To zero a robot's swing axis, a gauge on the turning column lowers a pointed feeler onto a fixed mark. This part carries the mark. Heights are from the machined boss on the base where it stands, 290 mm from the swing axis.

- Boss: 40 mm across, with a reamed 20 mm hole through about 36 mm of iron.
- The feeler works at a height of 175 mm and crosses the mark along the swing. Its point suits a 90° groove and must find one lowest place.
- A turning stop dog passes 19 mm from the part's axis, on the inner side, at heights of 25 to 65.
- Clamp nuts pass 12.5 mm from the axis, on the outer side, above 171.
- A turning tray passes at 178.
- Load: a few newtons from the feeler, but the mark must never shift.

One per robot, 400 a year.

The mark must keep its place for years, so the post is one piece of C45, turned from both ends. Its ground shank is 0.06 mm over the 20 mm hole and pressed in. The shank is 32 mm long and stays inside the boss. The shoulder above it lands on the boss and sets the height.

The body is 30 mm thick, which leaves 4 mm to the stop dog. At that thickness the clamp nuts would strike it higher up, so it tapers to 20 mm between 150 and 160 and clears them by 2.5. The top is at 175, 3 mm under the tray.

Across the top runs a milled V of 90°, 2 mm deep. It points at the swing axis, square to the feeler's way, so the feeler drops to its lowest point at one angle only.

CAD program (CadQuery, mm):

```python
"""Notch post. Z runs up its axis and counts from the base's sole, so the boss's face is at z = 150; X points straight away from the swing axis."""

import cadquery as cq

EDGE = 0.5
TIGHT = 0.06
NOTCH_DEPTH = 2
NOTCH_L = 42
NOTCH_POST_Z = (150, 325)
NOTCH_POST_SHANK = (20, 32)
NOTCH_POST_PROFILE = [(r, z + NOTCH_POST_Z[0]) for r, z in [(0, -NOTCH_POST_SHANK[1]), ((NOTCH_POST_SHANK[0] + TIGHT) / 2, -NOTCH_POST_SHANK[1]), ((NOTCH_POST_SHANK[0] + TIGHT) / 2, 0), (15, 0), (15, 150), (10, 160)]]
NOTCH_POST_PROFILE += [(10, NOTCH_POST_Z[1]), (0, NOTCH_POST_Z[1])]
POST_NOTCH = (0, 0, NOTCH_POST_Z[1])


def notch(place):
    """A cutter for a zeroing notch along X at the place, which lies on the face."""
    return (
        cq.Workplane("YZ", origin=place)
        .polyline([(0, -NOTCH_DEPTH), (2 * NOTCH_DEPTH, NOTCH_DEPTH), (-2 * NOTCH_DEPTH, NOTCH_DEPTH)])
        .close()
        .extrude(NOTCH_L / 2, both=True)
    )


post = (
    cq.Workplane("XZ")
    .polyline(NOTCH_POST_PROFILE)
    .close()
    .revolve(360, (0, 0), (0, 1))
)

# a chamfer at each square outside corner: both ends and the shoulder
post = post.faces("<Z or >Z").edges("%CIRCLE").chamfer(EDGE)
post = post.edges("%CIRCLE").edges(cq.selectors.RadiusNthSelector(-1)).edges("<Z").chamfer(EDGE)

post = post.cut(notch(POST_NOTCH))

result = post
```
